- Job: carry a milling spindle up and down on a mill-turn machine.
- Datum: midline x 0, tops of the guide blocks y 0 (forward), lower end z 0; mm.
- Four size 35 roller blocks at x ±135, z 310 and 700; M10, 62 along z by 82 across.
- Ball nut housing: foot at y 0, four M12 at x ±42, z 650.5 and 690.5, two 10 mm dowels between them. The screw's axis is at y -106.
- Spindle cartridge: 150 diameter, upright axis at y 404, flange below at z 0 with six M10 on 182.
- On top: oil manifold on two M6 at x ±50, y 24; M16 lifting eye at x 0, y 129. On the side at x -200: two M12 at z 400 and 450 for a transit lock.
- A second slide works beside it; stay within 240 of the midline.
- Loads: 2 kN milling, 8 kN feed push. The spindle's seat may give 0.03 mm under the milling load.
- Coolant and hot chips.
- 24 a year.

Holding a cutter 404 mm in front of the blocks is a question of stiffness. A feed push of 8 kN tips the slide by 8 x 0.51 = 4.1 kN m, which is 10.5 kN on each pair of blocks 390 apart.

A plate 400 wide, 40 thick at the block pads, carries a closed box 160 wide with 20 mm walls. The box is 239 deep at the bottom and tapers towards the top, where the bending is small. The barrel is 214 outside and 250 long, so the M10 threads lie in the middle of a 32 mm wall. Two 20 mm shelves run from the plate to the barrel and brace it sideways, its soft direction. The estimate there is 85 N/µm, or 0.024 mm at 2 kN, still to be tested.

Grey iron 300, cast from a foam pattern, forms the box in one piece. Holes in its sides let the sand out. Left open, these six 80 mm holes and the 120 x 80 window in front would let chips in, and coolant could stand up to 100 mm deep in the cells. So they get covers of 2 mm steel, screwed on over sealant: 110 mm discs on the holes and a 150 x 110 plate on the window, each with four M6 x 12 button-head screws. The threads are blind, with 5 mm of iron between them and the cells. The covers go on last, because the nut housing is screwed and dowelled through the window. The lifting eye's thread runs through the 30 mm top into the upper cell, so an M16 plug with a sealing ring must close it once the eye is out. The barrel is bored parallel to the block pads.

The model, in CadQuery:

```python
"""Spindle slide, drawn in the machine's coordinates: the brief's datum lies at x 0, y 746, z 1200."""

import math
import cadquery as cq

RIB = 20
CORNER = 15
BLOCK_PAD = 55
LUG_T = 13
LUG_H = 14
LUG_GAP = 2
SET_SCREWS = (-20, 20)
LEAD_IN = 1
REAMER_UNDER = 0.01
PITCH = {6: 1, 10: 1.5, 12: 1.75, 16: 2}  # ISO 261 coarse
CLEAR = {10: 11, 12: 13.5}  # ISO 273 medium
HEAD = {10: 16, 12: 18}  # ISO 4762

# Roller guide to DIN 645
GUIDE_TOP = 48
BLOCK_FLANGE = 100
BLOCK_PATTERN = (62, 82)  # along, across
BLOCK_GRIP = 33  # iron under the heads of the block screws

# Ball screw nut to DIN 69051 and its housing
NUT_L, NUT_FLANGE_T = 69, 14
HOUSING_W, HOUSING_FOOT, HOUSING_ACROSS = 120, 106, 84  # width, axis to foot, screws across
COVER_FACE = 16
BUFFER_L = 30
REACH = COVER_FACE + BUFFER_L
RECESS_DEEP = 5
HOUSING_PITCH = 40
HOUSING_GRIP = 32

SKIN = 30
POCKET_R = 10
Z_TRAVEL, OVERTRAVEL = 400, 10  # working stroke, and the room from each end to its buffer
Z_STROKE = Z_TRAVEL + 2 * OVERTRAVEL
Z_RAIL_X, Z_SEAT, Z_SCREW = 135, 698, (640, 2385)
Z_BLOCKS = (1510, 1900)
SLIDE_HALF, SLIDE_T, SLIDE_Z, SLIDE_BOX, HEAD_TOP, PAD_RISE = 200, 40, (1200, 1970), 80, 1450, 6
TOOL_Y, CENTRE_HEIGHT, SPINDLE_D, SPINDLE_BOSS, SPINDLE_CIRCLE = 1150, 125, 150, 214, 182
BOX_Y, BOX_KNEE, BOX_TOP, BOX_RIB = TOOL_Y - CENTRE_HEIGHT, 1600, 920, 1720
BOX_HOLES, BOX_HOLE_D = [(880, 1325), (890, 1590), (850, 1830)], 80
COVER_CIRCLE = 96  # screws of the disc over each of these holes
WINDOW_SCREWS = [(x, y) for x in (-68, 68) for y in (-47, 47)]  # of the plate over the front window, from its middle
TURRET_HALF = 130
SLIDE_EYE = (0, 875)
Z_LOCK = 1600
LOCK_PITCH = 50
MANIFOLD_SCREWS = [(-50, 770), (50, 770)]

SLIDE_BACK = Z_SEAT + GUIDE_TOP
SLIDE_FRONT = SLIDE_BACK + SLIDE_T
Z_NUT = REACH + NUT_FLANGE_T + Z_STROKE
NUT_MIDDLE = Z_SCREW[1] - Z_NUT - NUT_L / 2


def about(middle, half):
    return middle - half, middle + half


def block(x, y, z):
    return cq.Workplane(origin=(x[0], y[0], z[0])).box(x[1] - x[0], y[1] - y[0], z[1] - z[0], centered=False)


def polar(circle, angles):
    return [(circle / 2 * math.cos(math.radians(a)), circle / 2 * math.sin(math.radians(a))) for a in angles]


def tapped(body, face, places, m, deep):
    return (
        body.copyWorkplane(face)
        .pushPoints(places)
        .cboreHole(round(m - PITCH[m], 1), m, deep, deep + 3 * PITCH[m])
    )


def sunk(body, face, places, m, depth, grip):
    """Clearance holes whose counterbores leave `grip` under the screws' heads."""
    return body.copyWorkplane(face).pushPoints(places).cboreHole(CLEAR[m], HEAD[m] + 2, depth - grip, depth)


# A closed box on a plate, with the barrel for the milling spindle
(bottom, top), front, inside = SLIDE_Z, SLIDE_FRONT, SLIDE_BOX - RIB
section = [(front, bottom), (BOX_Y, bottom), (BOX_Y, BOX_KNEE), (BOX_TOP, top), (front, top)]

slide = (
    cq.Workplane("XZ", origin=(0, front, 0))
    .polyline([
        (-TURRET_HALF, bottom), (TURRET_HALF, bottom), (SLIDE_HALF, HEAD_TOP - RIB),
        (SLIDE_HALF, top), (-SLIDE_HALF, top), (-SLIDE_HALF, HEAD_TOP - RIB),
    ])
    .close()
    .extrude(SLIDE_T - PAD_RISE)
    .edges("|Y")
    .fillet(POCKET_R)
)

# Raised pads; on the master rail, set screws in a lug press each block against a datum edge
outer = Z_RAIL_X + BLOCK_FLANGE / 2 + LUG_GAP + LUG_T
inner = Z_RAIL_X - BLOCK_FLANGE / 2 - LUG_T
for z in Z_BLOCKS:
    length = about(z, BLOCK_PAD)
    for x in ((-outer, -inner), (inner, outer)):
        slide = slide.union(block(x, (SLIDE_BACK, SLIDE_BACK + PAD_RISE), length))
    for x in ((-outer, -outer + LUG_T), (-inner - LUG_T, -inner)):
        slide = slide.union(block(x, (SLIDE_BACK - LUG_H, SLIDE_BACK), length))
slide = slide.union(block(about(0, HOUSING_W / 2), (SLIDE_BACK, front), about(NUT_MIDDLE, NUT_L / 2)))

slide = slide.union(cq.Workplane("YZ").polyline(section).close().extrude(SLIDE_BOX, both=True))
for z, root in ((bottom, TURRET_HALF), (HEAD_TOP - RIB, SLIDE_HALF)):  # shelves stiffen the head sideways
    u, v = root - POCKET_R, SPINDLE_BOSS / 2 - POCKET_R
    shelf = (
        cq.Workplane(origin=(0, 0, z))
        .polyline([(u, front), (v, TOOL_Y), (-v, TOOL_Y), (-u, front)])
        .close()
        .extrude(RIB)
    )
    slide = slide.union(shelf)
slide = slide.union(block(about(0, SLIDE_BOX), (BOX_Y, TOOL_Y), (bottom, HEAD_TOP)))

# three cells
upper_cells = (
    cq.Workplane("YZ", origin=(0, -RIB, 0))
    .polyline(section)
    .close()
    .extrude(inside, both=True)
    .intersect(block(about(0, inside), (front, BOX_Y), (HEAD_TOP, top - SKIN)))
    .cut(block(about(0, inside), (front, BOX_Y), about(BOX_RIB, RIB / 2)))
)
head_cell = (
    block(about(0, inside), (front, TOOL_Y - SPINDLE_D / 4), (bottom + RIB, HEAD_TOP - RIB))
    .edges("|X")
    .fillet(CORNER)
)
slide = slide.cut(upper_cells).cut(head_cell)

barrel = cq.Workplane(origin=(0, TOOL_Y, bottom))
slide = (
    slide.union(barrel.circle(SPINDLE_BOSS / 2).extrude(HEAD_TOP - bottom))
    .cut(barrel.circle(SPINDLE_D / 2).extrude(HEAD_TOP - bottom))
    .cut(barrel.circle(SPINDLE_D / 2 + LEAD_IN).extrude(RECESS_DEEP))
)

slide = slide.cut(
    cq.Workplane("YZ").pushPoints(BOX_HOLES).circle(BOX_HOLE_D / 2).extrude(SLIDE_BOX, both=True)
)

# window for the nut housing's screws and dowels
slide = slide.cut(
    block(about(0, inside), (front, BOX_Y), about(NUT_MIDDLE, 2 * RIB)).edges("|Y").fillet(POCKET_R / 2)
)

# Planes that face out of the casting
front_face = cq.Workplane("ZX", origin=(0, front, 0))  # z, x
side_face = cq.Workplane("ZY", origin=(-SLIDE_HALF, 0, 0))  # z, y
top_face = cq.Workplane("XY", origin=(0, 0, top))  # x, y
bottom_face = cq.Workplane("YX", origin=(0, 0, bottom))  # y, x
box_side = cq.Workplane("ZY", origin=(-SLIDE_BOX, 0, 0))  # z, y
far_side = cq.Workplane("YZ", origin=(SLIDE_BOX, 0, 0))  # y, z
slope = (BOX_Y - BOX_TOP) / (top - BOX_KNEE)
window_middle = (0, BOX_Y - slope * (NUT_MIDDLE - BOX_KNEE), NUT_MIDDLE)
window_face = cq.Workplane(cq.Plane(window_middle, (1, 0, 0), (0, 1, slope)))  # x, down the slope

block_holes = [
    (z + i * BLOCK_PATTERN[0] / 2, s * Z_RAIL_X + j * BLOCK_PATTERN[1] / 2)
    for s in (-1, 1) for z in Z_BLOCKS for i in (-1, 1) for j in (-1, 1)
]
slide = sunk(slide, front_face, block_holes, 10, SLIDE_T, BLOCK_GRIP)

set_screws = [(z + x, SLIDE_BACK - LUG_H / 2) for z in Z_BLOCKS for x in SET_SCREWS]
slide = tapped(slide, side_face, set_screws, 6, LUG_T + LUG_GAP)

# Screws and dowels for the nut housing
housing_holes = [
    (NUT_MIDDLE + j * HOUSING_PITCH / 2, i * HOUSING_ACROSS / 2) for i in (-1, 1) for j in (-1, 1)
]
slide = sunk(slide, front_face, housing_holes, 12, SLIDE_T, HOUSING_GRIP)
housing_dowels = [(NUT_MIDDLE, i * HOUSING_ACROSS / 2) for i in (-1, 1)]
slide = (
    slide.copyWorkplane(front_face)
    .pushPoints(housing_dowels)
    .cboreHole(10 - REAMER_UNDER, CLEAR[12], SLIDE_T - HOUSING_GRIP, SLIDE_T)
)

slide = tapped(slide, top_face, MANIFOLD_SCREWS, 6, 14)
slide = tapped(slide, top_face, [SLIDE_EYE], 16, SKIN + 4)
lock_holes = [(z, front - (SLIDE_T - PAD_RISE) / 2) for z in (Z_LOCK, Z_LOCK + LOCK_PITCH)]
slide = tapped(slide, side_face, lock_holes, 12, 20)
spindle_holes = [(TOOL_Y + y, x) for x, y in polar(SPINDLE_CIRCLE, range(30, 360, 60))]
slide = tapped(slide, bottom_face, spindle_holes, 10, 22)

# Blind threads for the covers that keep chips and coolant out of the cells
cover_holes = [(y + u, z + v) for y, z in BOX_HOLES for u, v in polar(COVER_CIRCLE, range(45, 360, 90))]
slide = tapped(slide, far_side, cover_holes, 6, 12)
slide = tapped(slide, box_side, [(z, y) for y, z in cover_holes], 6, 12)
slide = tapped(slide, window_face, WINDOW_SCREWS, 6, 12)

result = slide
```
